- A swinging arm beside each wheel of a robot, with a roller at its end, lifts the hull and props it.
- Datum: the outer face of the driving hub, on its axis.
- Hub: Ø56 face, eight M4 threads and four Ø4 dowel holes, all on Ø49 mm. Dowels at 0, 90, 180 and 270°, threads at 30 and 60° after each.
- A wheel hub of Ø34 turns through the middle.
- Roller: Ø100 mm, 311 mm from the axis, its middle 28 mm outside the datum, on a Ø24 stub with an M6 bolt.
- Torque: 195 N m peak, which one arm may have to take alone.
- Room: a case 3 mm inside the datum, the tyre 12 mm outside it.
- Outdoors, near hands.
- 100 a year.

With 12 mm to the tyre, a flat plate is the obvious shape, and 6 mm leaves half the gap free. The peak torque means 195 / 0.311 = 627 N at the roller. At the largest hole, 96 mm out, that bends the plate edgewise at about 22 MPa. The roller's middle stands 25 mm outside the plate's, so the force also twists the plate with 627 × 0.025 = 15.7 N m. If the two 18 × 6 mm strips beside the hole take that alone, their shear is 15 700 / (2 × 0.267 × 18 × 6²) = 45 MPa, still little for a hard aluminium.

The dowels set the material instead. Each takes 195 / (4 × 0.0245) = 2.0 kN, and presses on 4 × 6 mm with 83 MPa at every reversal, so I choose 7075. The dowels are a press fit, and the screws only clamp.

The outline tapers from 49 mm radius at the hub to 33 at the tip, so the roller stands 17 mm proud and touches first. Three holes of 52, 44 and 36 mm save weight and leave an even 18 mm strip above and below. The plate is laser cut, its bolt holes are drilled in a jig, and its edges are broken 0.3 mm. The dowel holes are reamed through plate and hub screwed together, so that all four dowels bear; the hub's are then opened to a sliding fit, and the pair stays together. The plate is painted, because bare 7075 corrodes outdoors.

The part in build123d (millimetres):

```python
"""Flipper arm."""

import math
from functools import cache
from build123d import *

EDGE_BREAK = 0.3  # brushed or milled where a hand meets a piece that is too large to tumble
FLIPPER_T = 6
FLIPPER_L = 311
FLIPPER_ROOT_R = 49
FLIPPER_TIP_R = 33
FLIPPER_BOLT_R = 24.5
FLIPPER_HOLES = ((96, 52), (177, 44), (253, 36))  # distance from the axle, diameter
PIN_HOLE = {3: 2.98, 4: 3.97, 6: 5.97, 8: 7.97}  # reamed undersize for pressed pins
UP = (Align.CENTER, Align.CENTER, Align.MIN)
DOWN = (Align.CENTER, Align.CENTER, Align.MAX)
CUT = Mode.SUBTRACT
FLIP = Rot(180, 0, 0)


def polar(r, angle):
    return r * math.cos(math.radians(angle)), r * math.sin(math.radians(angle))


def wrap(*circles):
    """The face inside a taut band round circles (x, y, radius), listed anticlockwise."""
    normals = []
    for (x, y, r), (u, v, s) in zip(circles, circles[1:] + circles[:1]):
        normals.append(math.degrees(math.atan2(v - y, u - x) - math.acos((r - s) / math.hypot(u - x, v - y))))
    arcs = [[Vector(x, y) + Vector(*polar(r, a + (b - a) % 360 * f)) for f in (0, 0.5, 1)] for (x, y, r), a, b in zip(circles, normals[-1:] + normals, normals)]
    with BuildSketch() as face:
        with BuildLine():
            for arc, following in zip(arcs, arcs[1:] + arcs[:1]):
                ThreePointArc(*arc)
                Line(arc[2], following[0])
        make_face()
    return face.sketch


def disc(d, z0, z1, at=(0, 0), mode=Mode.ADD):
    with Locations((*at, min(z0, z1))):
        Cylinder(d / 2, abs(z1 - z0), align=UP, mode=mode)


def seats(points, z, under=False):
    return [Pos(x, y, z) * (FLIP if under else Pos()) for x, y in points]


def circle_of(r, count, start=0):
    return [polar(r, start + 360 * k / count) for k in range(count)]


def drill(places, d, depth):
    with Locations(*places):
        Cylinder(d / 2, depth, align=DOWN, mode=CUT)


CLEAR = {2: 2.4, 3: 3.4, 4: 4.5, 5: 5.5, 6: 6.6, 8: 9}


def break_edges(chosen, size):
    """The chamfer on these edges, or round these faces; 0 leaves the blank as it is cut."""
    if size:
        chamfer(chosen.edges(), size)


FLIPPER_BOLTS = circle_of(FLIPPER_BOLT_R, 4, 30) + circle_of(FLIPPER_BOLT_R, 4, 60)
FLIPPER_DOWELS = circle_of(FLIPPER_BOLT_R, 4)  # they centre the arm and carry its torque


@cache
def make_flipper_arm(edge=EDGE_BREAK):
    with BuildPart() as arm:
        extrude(wrap((0, 0, FLIPPER_ROOT_R), (FLIPPER_L, 0, FLIPPER_TIP_R)), FLIPPER_T)
        for x, d in ((0, 36), *FLIPPER_HOLES):
            disc(d, 0, FLIPPER_T, (x, 0), CUT)
        break_edges(arm.faces().filter_by(Axis.Z), edge)
        disc(6.4, 0, FLIPPER_T, (FLIPPER_L, 0), CUT)
        drill(seats(FLIPPER_BOLTS, FLIPPER_T), CLEAR[4], FLIPPER_T)
        drill(seats(FLIPPER_DOWELS, FLIPPER_T), PIN_HOLE[4], FLIPPER_T)
    return arm.part


result = make_flipper_arm()
```
